The roof over a hovercraft's propeller is a light panel with a 1.5 mm skin on each face, and needs a core. Take the middle of its front edge as datum. The housing is 290 mm wide there and tapers evenly to 230 mm at 270 mm aft. From 245 mm aft, a solid bar that carries the rudders takes over; it is 15 mm thick and flush with both skins. The side walls below are 15 mm thick and follow the taper. They locate the roof with 6 mm dowels 134.6 mm out at 25.7 mm aft, and 122.2 mm out at 137 mm aft. The propeller's stream can load the panel with up to 0.8 kPa. The craft must stay light, and it works in spray. Five are made a year.

The skins carry the bending, so the core only has to hold them apart, close the edges and take the dowels. With 1.5 mm skins, the rudder bar's 15 mm leaves 12 mm for it. I rout it from plywood and paint it.

It is an open frame, 245 mm long, with the housing's taper cut into its sides. The side members are 15 mm wide, the same as the walls they stand on, which leaves 4.5 mm of wood on each side of a 6 mm dowel hole. Front and rear members carry no dowels and are 8 mm wide.

An 8 mm rib runs fore and aft along the middle and halves the width that the skins span. The two windows remove four fifths of the wood: 0.051 of 0.064 m². Their corners have a 3.5 mm radius, so an ordinary cutter goes round them without stopping.

The part in OpenSCAD (millimetres):

```openscad
// Roof frame. +y is aft, the middle of the front edge lies at x = 0, y = 545, and the underside at z = 0.

$fn = 96;

DOWEL_D = 6;
SKIN_T = 1.5;
ROUTER_R = 3.5;
HOUSE_Y = 545;
HOUSE_L = 270;
MOUTH_W = 290;
OUTLET_W = 230;
FRAME_T = 12;
FRAME_W = 8;
PANEL_T = FRAME_T + 2 * SKIN_T;
TAPER = atan((MOUTH_W - OUTLET_W) / 2 / HOUSE_L);
WALL_X = (MOUTH_W + OUTLET_W) / 4 - PANEL_T / 2 / cos(TAPER);
WALL_Y = HOUSE_Y + HOUSE_L / 2;
WALL_DOWELS = [-110, 2];  // along the wall from its middle
BAR_L = 25;
BAR_Y = HOUSE_Y + HOUSE_L - BAR_L;
eps = 0.01;

function half_width(y, inset) = MOUTH_W / 2 - (y - HOUSE_Y) * tan(TAPER) - inset;

// The housing's tapered plan between two stations.
module house_plan(front, back, inset = 0) {
    polygon([
        [half_width(front, inset), front],
        [half_width(back, inset), back],
        [-half_width(back, inset), back],
        [-half_width(front, inset), front]
    ]);
}

module windows() {
    offset(r = ROUTER_R) offset(delta = -ROUTER_R)
        difference() {
            house_plan(HOUSE_Y + FRAME_W, BAR_Y - FRAME_W, PANEL_T);
            translate([0, WALL_Y]) square([FRAME_W, HOUSE_L], center = true);
        }
}

module frame() {
    difference() {
        linear_extrude(FRAME_T) house_plan(HOUSE_Y, BAR_Y);
        translate([0, 0, -eps]) linear_extrude(FRAME_T + 2 * eps) windows();
        for (side = [1, -1], s = WALL_DOWELS)
            translate([side * WALL_X, WALL_Y, -eps])
                rotate([0, 0, side * TAPER])
                    translate([0, s, 0])
                        cylinder(d = DOWEL_D, h = FRAME_T + 2 * eps);
    }
}

frame();
```
